Where a fibre-optic cord enters its plug, a metal ring is crimped onto the jacket. Something inside has to bear that squeeze, so that the fibres stay free to slide. Datum: the cut mouth of the jacket.
- Jacket: 3.0 mm outside, 2.0 mm bore.
- The cord's aramid yarn, 0.7 mm² in all, lies between this piece and the jacket.
- The ring closes the jacket to 2.8 mm outside over the first 3.5 mm and must grip it firmly.
- Twelve coated fibres pass through as a bundle of 1.0 x 0.75 mm and slide by up to 1.3 mm. Nothing may scrape them.
- Service from −20 to 70 °C, with the squeeze lasting for years.
- Needed: 200,000 a year.

The bore and the grip compete for the same 2 mm inside the jacket, so the wall has to be thin and must not creep. Stainless steel 304 capillary, 1.8 mm outside with a 0.1 mm wall, does both.

Its bore of 1.6 mm leaves 0.17 mm round the bundle, which measures 1.25 mm over its corners. A wall of 0.2 mm would cut that to 0.07 mm.

Spread over the tube, the yarn brings it to 2.04 mm. The crimp then presses the jacket's wall from 0.5 to 0.38 mm, about a quarter, which is what grips it.

The tube is 4.5 mm long. It starts at the jacket's mouth and runs 1 mm past the ring, so the squeeze never ends over bare fibres. It is sawn to length and tumbled until no burr is left at the ends.

The model, in CadQuery:

```python
"""Support tube. Lies in the jacket's mouth and bears the crimp, so that the fibres stay free.

X runs back along the cord from the tip of the plug's housing: the jacket's mouth is at x = 32.3.
"""

import cadquery as cq

HOUSING_L = 24.8
POST_L = 5.5
POST_END = HOUSING_L + POST_L
RING_STEP_L = 2
RING_TAIL_L = 3.5
NECK_RUN = 1
TUBE_D, TUBE_WALL = 1.8, 0.1
JACKET_X = POST_END + RING_STEP_L
RING_END = JACKET_X + RING_TAIL_L
TUBE_END = RING_END + NECK_RUN


def across(x):
    """The section of a plug at x."""
    return cq.Workplane("YZ").workplane(offset=x)


tube = (
    across(JACKET_X)
    .circle(TUBE_D / 2)
    .circle(TUBE_D / 2 - TUBE_WALL)
    .extrude(TUBE_END - JACKET_X)
)

result = tube
```
